Each short end of a framed solar panel needs a rail, 1303 mm long overall, to hold the edge of the glass laminate between two long rails that alone are fixed to the site. From the frame's front and outer faces, the 4.58 mm laminate starts 4.4 mm back and 3 mm in, bedded in silicone; the long rails, 30 mm deep with a 12 mm front lip, meet this one at 45°, and a bare aluminium key enters each end with a toothed leg 30 x 15.2 x 8.88 mm, centred 19.3 mm back, its smooth side 1.6 mm in. Suction of 1.02 kN or snow of 1.15 kN peaks at mid-length and fades to nothing at the corners; the joints also bond the frame for earthing, rain must drain, and 1,000,000 a year last 25 years outdoors at -40 to 85 °C.

Snow is the larger load. For a load that peaks at mid-length the moment is 1150 N x 1.303 m / 6 = 250 Nm, and with a section modulus of about 1220 mm³ that is 205 MPa. 6061-T6 yields at about 240 MPa. A 12 x 3.5 mm lip and a 17 x 2.6 mm rear flange take most of the bending.

The section is constant, so it is extruded, anodised against the weather, mitred and pierced. Its slot, 6.1 mm high, leaves silicone 0.9 mm deep before the glass, 0.6 mm behind the laminate and 1 mm at its edge. The chamber is 8.8 mm wide, 0.08 mm tighter than the key's teeth. Near each mitre its inner wall is crimped 0.7 mm deep, which takes up play and drives the teeth through the anodising for earthing. Slots of 4 x 12 mm, 60 mm from each end, cut the foot of that wall and drain chamber and flange.

The part in build123d (millimetres):

```python
"""Short rail."""

from build123d import *

WIDTH = 1303
DEPTH = 30
LIP_W, LIP_T, LIP_BEVEL = 12, 3.5, 1.5
LIP_NOSE = LIP_T + 0.4
RAIL_WALL, SLOT_WALL, RAIL_R = 1.6, 2, 0.4
SHELF_AT = 9.6
FLANGE_T = 2.6
SHORT_FLANGE = 17
CHAMBER_W, CHAMBER_AT = LIP_W - 2 * RAIL_WALL, SHELF_AT + RAIL_WALL
CHAMBER_H = DEPTH - FLANGE_T - CHAMBER_AT
SLOT_L, SLOT_W, SLOT_LINE = 14, 9, 21  # mounting slots, in the long rails only; this rail has none
EARTH_D, EARTH_SPAN = 4.2, 200  # earth holes, in the long rails only; this rail has none
DRAIN_L, DRAIN_W, DRAIN_H, DRAIN_END, DRAIN_LINE = 12, 4, 3.5, 60, 9  # across the web's foot: drains chamber and trough
GUIDE_W, GUIDE_H = 2.5, 0.4  # ribs in the chamber that level the key
KEY_LEG, KEY_H, KEY_BITE, KEY_LEAD = 30, CHAMBER_H - 2 * GUIDE_H - 0.2, 0.08, 1.5
TEETH, TOOTH_PITCH, TOOTH_H, TOOTH_TIP, TOOTH_START = 6, 3, 1, 0.3, 12
DENT_AT, DENT_L, DENT_W, DENT_H = 19.6, 3 * TOOTH_PITCH, 10, 0.7  # crimp in the chamber's inner wall


def rail_section(flange):
    """Slot for the laminate, with a nose that keeps the silicone in; chamber for the keys; rear flange. Lip and flange take the bending."""
    floor = DEPTH - FLANGE_T
    with BuildSketch() as section:
        Polygon((0, 0), (LIP_W - LIP_BEVEL, 0), (LIP_W, LIP_BEVEL), (LIP_W, LIP_NOSE), (LIP_W - LIP_BEVEL / 2, LIP_NOSE),
                (LIP_W - LIP_BEVEL, LIP_T), (SLOT_WALL, LIP_T), (SLOT_WALL, SHELF_AT), (LIP_W, SHELF_AT),
                (LIP_W, floor), (flange, floor), (flange, DEPTH), (0, DEPTH), align=None)
        fillet(section.vertices(), RAIL_R)
        with Locations((LIP_W / 2, CHAMBER_AT + CHAMBER_H / 2)):
            RectangleRounded(CHAMBER_W, CHAMBER_H, RAIL_R, mode=Mode.SUBTRACT)
            with GridLocations(0, CHAMBER_H, 1, 2):
                Rectangle(GUIDE_W, 2 * GUIDE_H)
    return section.sketch


def key_seats(length):
    return [Pos(side * (length / 2 - RAIL_WALL), RAIL_WALL, CHAMBER_AT + CHAMBER_H / 2) * Rot(0, angle, 0) for side, angle in ((-1, 0), (1, 180))]


def key_section():
    """The teeth enter on 45 degree ramps and hold with square backs; the crimp drives them through the rail's anodising."""
    crest = CHAMBER_W + KEY_BITE
    root = crest - TOOTH_H
    leg = [(root, root)]
    for i in range(TEETH):
        x = TOOTH_START + i * TOOTH_PITCH
        leg += [(x, root), (x, crest), (x + TOOTH_TIP, crest), (x + TOOTH_TIP + TOOTH_H, root)]
    leg += [(KEY_LEG - KEY_LEAD, root), (KEY_LEG, root - TOOTH_H), (KEY_LEG, TOOTH_H), (KEY_LEG - KEY_LEAD, 0), (KEY_LEAD, 0)]
    with BuildSketch() as section:
        Polygon(*reversed(leg), *[(y, x) for x, y in leg[1:]], align=None)
    return section.sketch


def make_corner_key():
    section = key_section()
    with BuildPart() as part:
        extrude(section, amount=KEY_H / 2, both=True)
    return part.part


length = WIDTH
flange = SHORT_FLANGE
slots = ()
crimped = True

section, key = rail_section(flange), make_corner_key()
with BuildPart() as fill:  # wall that flows between the key's teeth
    with Locations((DENT_AT, CHAMBER_W + KEY_BITE - TOOTH_H / 2)):
        Box(DENT_L, TOOTH_H, DENT_W)
    add(key, mode=Mode.SUBTRACT)
with BuildPart() as part:
    extrude(Plane.YZ * section, amount=length / 2, both=True)
    for side in (-1, 1):  # mitres
        split(bisect_by=Plane((side * length / 2, 0, 0), z_dir=(-side, -1, 0)))
    with BuildSketch(Plane((0, DRAIN_LINE, DEPTH))), GridLocations(length - 2 * DRAIN_END, 0, 2, 1):
        SlotOverall(DRAIN_L, DRAIN_W, rotation=90)
    extrude(amount=-DRAIN_H, mode=Mode.SUBTRACT)
    if slots:
        with BuildSketch(Plane((0, SLOT_LINE, DEPTH))):
            for span in slots:
                with GridLocations(span, 0, 2, 1):
                    SlotOverall(SLOT_L, SLOT_W)
            with GridLocations(EARTH_SPAN, 0, 2, 1):
                Circle(EARTH_D / 2)
        extrude(amount=-FLANGE_T, mode=Mode.SUBTRACT)
    if crimped:  # once the mitre is shut, the wall is pressed to the roots of three teeth: that takes up any play and bonds the rails for earthing
        with Locations(*key_seats(length)):
            add(fill.part)
            with Locations((DENT_AT, CHAMBER_W + RAIL_WALL - DENT_H / 2)):
                Box(DENT_L, DENT_H, DENT_W, mode=Mode.SUBTRACT)

result = part.part
```
